- Carries a small servo motor beside a robot's elbow and encloses the belt that runs from it into the elbow.
- Datum: the elbow's flat face, d outward from it; a is measured along the motor's shaft, from the face that takes the motor's plate.
- Elbow: belt opening 54 mm wide and 19 long, centred at a 18; two M6 threads, 14 deep, at a 18 and 35 mm either side of the middle.
- Motor: 60 mm frame on a 5 mm slotted plate, shaft at d 66.6, ±3 mm for tensioning. Plate screws M4 at d 18 and 92, ±35 mm. The motor's M5 screws may reach the plate's far side.
- Pulley 36 mm across, ending at a 25; the belt is 9 mm wide at a 18.5.
- Lid: 3 mm steel plate on the side away from the motor, with countersunk M3 screws at d 14 and 82, ±31 mm.
- Belt pull about 250 N; coolant mist. The belt must be reachable.
- One per arm, 400 a year.

The motor hangs off the elbow's face, and the belt tries to pull it inward. The housing is therefore a stiff frame, 84 mm wide, 107 long and 30 deep, milled all over from a block sawn out of 35 mm aluminium plate, as bar of that section isn't stocked. About two thirds of the block goes to chips, some 0.6 kg, but a casting would need a pattern and still have its faces and holes machined.

A 54 × 84 mm well goes right through. The motor's plate closes one side and a lid the other, so the belt can be laid on and its tension measured with the lid off. A 54 × 19 mm slot in the end wall meets the elbow's opening.

Side walls 15 mm thick leave room for two long M6 bolts. They run the housing's length, with heads sunk 19 mm in the outer end, and clamp 88 mm of metal. The M4 holes for the plate are 8 mm deep and stop short of them. A 1.5 mm relief round the motor clears the tips of its screws as it slides. It is 62 mm long: with the motor the full 3 mm outward the screws clear its corners by 0.6 mm, where at 60 mm they would overrun them by 0.35 mm.

The part in build123d (millimetres):

```python
"""Belt housing.

The origin lies inside the elbow: the brief's a is x - 64, its d is -58 - z, and y runs across from the middle.
"""

import math
from typing import NamedTuple
from build123d import *

ADD = Mode.ADD
CUT = Mode.SUBTRACT
LEAD = 0.5  # the well's cut runs so far past the lid's face
PITCH = {3: 0.5, 4: 0.7, 5: 0.8, 6: 1, 8: 1.25, 10: 1.5, 16: 1.5, 32: 1.5}  # 16 and 32 are fine threads, not used here
CLEAR = {3: 3.4, 4: 4.5, 5: 5.5, 6: 6.6, 8: 9, 10: 11}
SINK = {3: 6.5, 4: 8, 5: 10, 6: 11, 8: 14, 10: 17.5}
ROLL_CENTRES = 124.6
BULKHEAD_HALF = 58
BELT_WAY, BELT_WAY_W, BELT_WAY_X = 27, 19, 82
TRAY_BACK = 64
TRAY_FRONT = 94
TRAY_HALF = 42
TRAY_END = -165
TRAY_BOLT_X, TRAY_BOLT_Y, TRAY_SCREW_Z, TRAY_LID_Y, TRAY_LID_Z = 82, 35, (-76, -150), 31, (-72, -140)


def tan(degrees):
    return math.tan(math.radians(degrees))


def corners(w, h, x=0, y=0):
    return [(x + a * w / 2, y + b * h / 2) for a, b in ((1, 1), (-1, 1), (-1, -1), (1, -1))]


def outline(points):
    """A closed outline through (x, y), or (x, y, corner radius)."""
    area = sum(a[0] * b[1] - a[1] * b[0] for a, b in zip(points, [*points[1:], points[0]]))
    with BuildSketch(mode=Mode.PRIVATE) as sketch:
        Polygon(*[p[:2] for p in (points if area > 0 else points[::-1])], align=None)
        for x, y, r in (p for p in points if len(p) > 2):
            fillet(sketch.vertices().sort_by_distance((x, y, 0))[0], r)
    return sketch.sketch


def rectangle(w, h, r=0, x=0, y=0):
    return outline([(*p, r) if r else p for p in corners(w, h, x, y)])


def oval(span, r, x=0, y=0, angle=0):
    with BuildSketch(mode=Mode.PRIVATE) as sketch:
        with Locations((x, y)):
            SlotCenterToCenter(span, 2 * r, rotation=angle)
    return sketch.sketch


def slab(sketch, z0, z1, plane=Plane.XY, mode=ADD, draft=0):
    """Extrudes a sketch from z0 to z1 of the plane; it narrows by the draft on the way."""
    if draft:
        face = sketch.face()
        narrow = Face(face.outer_wire().offset_2d(-abs(z1 - z0) * tan(draft), kind=Kind.INTERSECTION))
        return loft([plane.offset(z0) * face, plane.offset(z1) * narrow], ruled=True, mode=mode)
    return extrude(plane.offset(z0) * sketch, abs(z1 - z0), dir=plane.z_dir * (1 if z1 > z0 else -1), mode=mode)


def turned(profile, plane=Plane.XY, mode=ADD):
    """Revolves a profile of (radius, z) about the plane's z axis."""
    return revolve(plane.location * (Plane.XZ * outline(profile)), Axis(plane.origin, plane.z_dir), mode=mode)


def facing(origin, z_dir, x_dir=None):
    return Plane(origin, x_dir or ((0, 1, 0) if abs(z_dir[0]) > 0.5 else (1, 0, 0)), z_dir)


ALONG = facing((0, 0, 0), (1, 0, 0))  # z runs along the motor's shaft, the program's X; x and y are the program's Y and Z


class Seat(NamedTuple):
    """A round face, bore or groove, from its mouth z0 to its floor z1."""
    name: str
    plane: Plane
    r: float
    z0: float
    z1: float
    open_r: float = 0  # nothing stands inside this radius beforehand
    lead: float = 0
    groove: bool = False  # what lies inside open_r stays


class Pocket(NamedTuple):
    """A flat or pocket with round corners."""
    name: str
    plane: Plane
    w: float
    h: float
    r: float
    z0: float
    z1: float
    at: tuple = (0, 0)


class Holes(NamedTuple):
    """Like holes, from their mouths at z0 to z1."""
    name: str
    plane: Plane
    spots: list
    d: float
    z0: float
    z1: float
    kind: str = "drilled"  # drilled, reamed, tapped, or tapped through
    sink: tuple = ()  # counterbore: diameter, depth
    runs_on: float = 0  # how much further the tap drill goes, into a hollow

    @property
    def way(self):
        return 1 if self.z1 > self.z0 else -1

    @property
    def drill(self):
        """The drill's diameter and depth."""
        deep = abs(self.z1 - self.z0)
        if self.kind.startswith("tapped"):
            return round(self.d - PITCH[self.d] + 0.001, 1), deep + (self.runs_on or 3 * PITCH[self.d] * (self.kind == "tapped"))
        return (self.d - 0.2, deep + 1.5) if self.kind == "reamed" else (self.d, deep)


def machine(features):
    for f in features:
        way = 1 if f.z1 > f.z0 else -1
        if isinstance(f, Seat):
            inner = f.open_r * f.groove
            mouth = [(f.r + f.lead, f.z0), (f.r, f.z0 + way * f.lead)] if f.lead else [(f.r, f.z0)]
            turned([(inner, f.z0), *mouth, (f.r, f.z1), (inner, f.z1)], f.plane, CUT)
        elif isinstance(f, Pocket):
            slab(oval(f.w - f.h, f.r, *f.at) if f.h == 2 * f.r else rectangle(f.w, f.h, f.r, *f.at), f.z0, f.z1, f.plane, CUT)
        else:
            (d, deep), above = f.drill, 2 * (f.kind == "tapped through" and f.d > 10)
            steps = ([f.sink] if f.sink else []) + [(f.d, abs(f.z1 - f.z0))] + [(d, deep)] * (deep > abs(f.z1 - f.z0))
            profile, level = [(0, -above)], -above
            for across, down in steps:
                profile += [(across / 2, level), (across / 2, down)]
                level = down
            with BuildPart(mode=Mode.PRIVATE) as hole:
                turned([(r, f.z0 + way * z) for r, z in [*profile, (0, level)]])
            add([f.plane.location * Pos(*spot) * hole.part for spot in f.spots], mode=CUT)


TRAY_LONG, TRAY_BOLT_GRIP, TRAY_WELL = -TRAY_END - BULKHEAD_HALF, 88, (-68, -152)
TRAY_BOLT_SPOTS = [(TRAY_BOLT_X, side * TRAY_BOLT_Y) for side in (1, -1)]
TRAY_CUTS = [
    Pocket("belt well", ALONG, 2 * BELT_WAY, TRAY_WELL[0] - TRAY_WELL[1], 9, TRAY_BACK, TRAY_FRONT + LEAD, (0, sum(TRAY_WELL) / 2)),
    Pocket("belt way", Plane.XY, BELT_WAY_W, 2 * BELT_WAY, 6, -BULKHEAD_HALF, TRAY_WELL[0] - 10, (BELT_WAY_X, 0)),
    Pocket("relief for the motor screws", ALONG, 2 * BELT_WAY + 4, 2 * BELT_WAY + 8, 5, TRAY_BACK, TRAY_BACK + 1.5, (0, -ROLL_CENTRES)),
    Holes("plate screws", ALONG, [(side * TRAY_BOLT_Y, z) for side in (1, -1) for z in TRAY_SCREW_Z], 4, TRAY_BACK, TRAY_BACK + 8, "tapped"),
    Holes("bolt heads", Plane.XY, TRAY_BOLT_SPOTS, CLEAR[6], TRAY_END, TRAY_END + 56, sink=(SINK[6], TRAY_LONG - TRAY_BOLT_GRIP)),
    Holes("bolt shanks", Plane.XY, TRAY_BOLT_SPOTS, CLEAR[6], -BULKHEAD_HALF, TRAY_END + 54),
]
TRAY_LID_SPOTS = [(side * TRAY_LID_Y, z) for side in (1, -1) for z in TRAY_LID_Z]
TRAY_JIG = [Holes("lid screws", ALONG, TRAY_LID_SPOTS, 3, TRAY_FRONT, TRAY_FRONT - 6.5, "tapped")]

with BuildPart() as tray:
    side = [(-TRAY_HALF, -BULKHEAD_HALF), (TRAY_HALF, -BULKHEAD_HALF), (TRAY_HALF, TRAY_END, 3), (-TRAY_HALF, TRAY_END, 3)]
    slab(outline(side), TRAY_BACK, TRAY_FRONT, ALONG)
    machine(TRAY_CUTS + TRAY_JIG)

result = tray.part
```
